- Serves as the second half of a 915 MHz stub antenna, and screens it from the batteries and boards below.
- Lies on a plastic deck 88 mm across. Datum: the deck's centre.
- Antenna socket: 6.35 mm thread with an 8 mm hexagonal collar, at radius 27 mm, 150 degrees. The collar must make electrical contact.
- A second coaxial socket, 4.83 mm thread with a 7 mm hexagonal collar, at radius 27 mm, 270 degrees.
- A switch with a 6 mm bush in the centre.
- Plug sockets with flanges 6.85 mm wide radially, at radius 27 mm: 12.65 mm long at 45 and 225 degrees, 21.65 mm at 315.
- A handle's tabs, 10 x 2 mm, at x = -32 and x = 32, y = 0, and its 3.5 mm screws at the same x, y = -6.
- Dry air. Ten a year.

At 915 MHz the wavelength is 328 mm, and a stub works best over a wide plane. The deck limits it, so the disc is made 86 mm across, 1 mm inside the deck's rim. That is just over a quarter wavelength. The match has to be measured with the antenna in place.

The plane carries no load, and every bit of thickness takes thread from the sockets, so it is 0.6 mm sheet. Laser cutting makes the outline and all openings in one pass. The aluminium stays bare, because a coating would insulate it from the collar.

The coaxial holes have 0.3 mm of play on their threads, and the collars cover them. Windows round the plug sockets leave 1 mm on every side, so that the flanges lie on the deck and their snap arms hold at the right height. Slots 2.8 mm wide let the handle's tabs through, and 4 mm holes its screws.

The part in CadQuery (millimetres):

```python
"""Ground plane. The stub antenna's other half, clamped bare under its socket's collar. It screens the stub from the metal bars, boards and batteries under the deck."""

from math import cos, radians, sin
import cadquery as cq

SOCKET_RING, PANEL_SOCKETS, SENSOR_SOCKET, GPS_SOCKET, RADIO_SOCKET = 27, (45, 225), 315, 270, 150  # with finger room at each plug; the handle stands between the two antennas' sockets
SOCKET_PINS = {**dict.fromkeys(PANEL_SOCKETS, 4), SENSOR_SOCKET: 10}
FIT_PITCH = 3
FIT_W = 6.85
FIT_CUT = 1.4
FIT_BARB = 0.5
SMA_D = 6.35
MCX_D = 4.83
COAX_SOCKETS = ((GPS_SOCKET, MCX_D), (RADIO_SOCKET, SMA_D))
GROUND_R, GROUND_T, GROUND_PLAY, GROUND_MARGIN = 43, 0.6, 0.3, 1  # the radio antenna's ground plane, its play on the coaxial threads and over the deck's 2.5 mm slots for bars and tabs, and its room round the plug sockets' flanges
SWITCH_HOLE = 6.2
BAR_X = 26
BAR_W = 20
BAR_SLOT_W = 2.5
POST_X = 32
POST_SCREW_Y = -6
POST_CLEAR = 4
POST_SCREWS = [(-POST_X, POST_SCREW_Y), (POST_X, POST_SCREW_Y)]


def polar(r, angle):
    return (r * cos(radians(angle)), r * sin(radians(angle)))


def fit_length(pins):
    return FIT_W + FIT_PITCH * (pins / 2 - 2)


def fit_flange(pins):
    return fit_length(pins) + 2 * (FIT_CUT + FIT_BARB + 1)


def ground_window(pins):
    """Width, length and corner radius of the ground plane's window round a socket's flange."""
    return FIT_W + 2 * GROUND_MARGIN, fit_flange(pins) + 2 * GROUND_MARGIN, GROUND_MARGIN


TAB_L = 2 * (BAR_X + BAR_W / 2 - POST_X)  # between the centres of a tab's round ends
GROUND_HOLES = ([(0, 0, SWITCH_HOLE)] + [(*polar(SOCKET_RING, angle), d + GROUND_PLAY) for angle, d in COAX_SOCKETS]
                + [(x, y, POST_CLEAR) for x, y in POST_SCREWS])

plane = cq.Workplane("XY").circle(GROUND_R)
for x, y, d in GROUND_HOLES:
    plane = plane.moveTo(x, y).circle(d / 2)
slot_w = BAR_SLOT_W + GROUND_PLAY
plane = (
    plane.pushPoints([(-POST_X, 0), (POST_X, 0)])
    .slot2D(TAB_L + slot_w, slot_w)
    .extrude(GROUND_T)
)

for angle, pins in SOCKET_PINS.items():
    width, length, radius = ground_window(pins)
    window = (
        cq.Workplane("XY")
        .transformed(rotate=(0, 0, angle))
        .center(SOCKET_RING, 0)
        .rect(width, length)
        .extrude(GROUND_T)
        .edges("|Z")
        .fillet(radius)
    )
    plane = plane.cut(window)

result = plane
```
